A training drone carries payloads of up to 3.5 kg at four points under its floor, and this part is one of those points. It sits against the underside of a 2 mm floor plate, on a 4.5 mm hole that can be reached from above, and offers the payload's rail an M4 thread on the same axis; a battery tray and a beam hang up to 11 mm below the plate, and the rail's face has to lie lower than that. Between the front and the rear points the leg sockets hang 18 mm and more below the plate, the battery's leads 29 mm, and two aerials 55 and 82 mm, so one rail runs crosswise over the two front points and one over the two rear points, and the payload has to keep clear of sockets, leads and aerials. In a 3 g landing the payload pulls down with 103 N, which one point may have to take alone, outdoors in dry weather; 400 are needed a year.

The part has to bring an M4 thread down past the tray and the beam, which hang up to 11 mm below the floor, so I make it 12 mm long. That doesn't reach past the leg sockets, the battery's leads and the aerials; the crosswise rails lie in front of them and behind them. One M4 thread runs right through. An M4 x 8 screw from above passes the 2 mm plate and uses the upper 6 mm, which leaves 6 mm for the payload's screw.

If one stud takes all 103 N, its M4 screw sees 103/8.8 = 12 MPa, so strength doesn't set the diameter. 11 mm gives a flat shoulder of some 79 mm² round the plate's hole, which keeps the stud square and spreads the clamp. The lower rim has a 1 mm chamfer.

It is a plain round part, so it is turned from 6061 bar, tapped, parted off and faced, then anodised black for outdoor use.

The model, in build123d:

```python
"""Payload stud. Tapped M4 right through: screwed to the floor above, it takes the payload's screw below.
The rail's face is at z = 0, and the floor plate's underside at z = 12."""

from build123d import *

STUD_D = 11
STUD_H = 12
ON_FLOOR = (Align.CENTER, Align.CENTER, Align.MIN)


def rods(places, d, low, high, mode=Mode.ADD, plane=Plane.XY):
    with Locations(*(plane.location * Pos(x, y, low) for x, y in places)):
        Cylinder(d / 2, high - low, align=ON_FLOOR, mode=mode)


def bores(places, d, low, high, plane=Plane.XY):
    rods(places, d, low, high, Mode.SUBTRACT, plane)


AXIS = [(0, 0)]

with BuildPart() as part:
    Cylinder(STUD_D / 2, STUD_H, align=ON_FLOOR)
    chamfer(part.edges().group_by(Axis.Z)[0], 1)
    bores(AXIS, 4, 0, STUD_H)

result = part.part
```
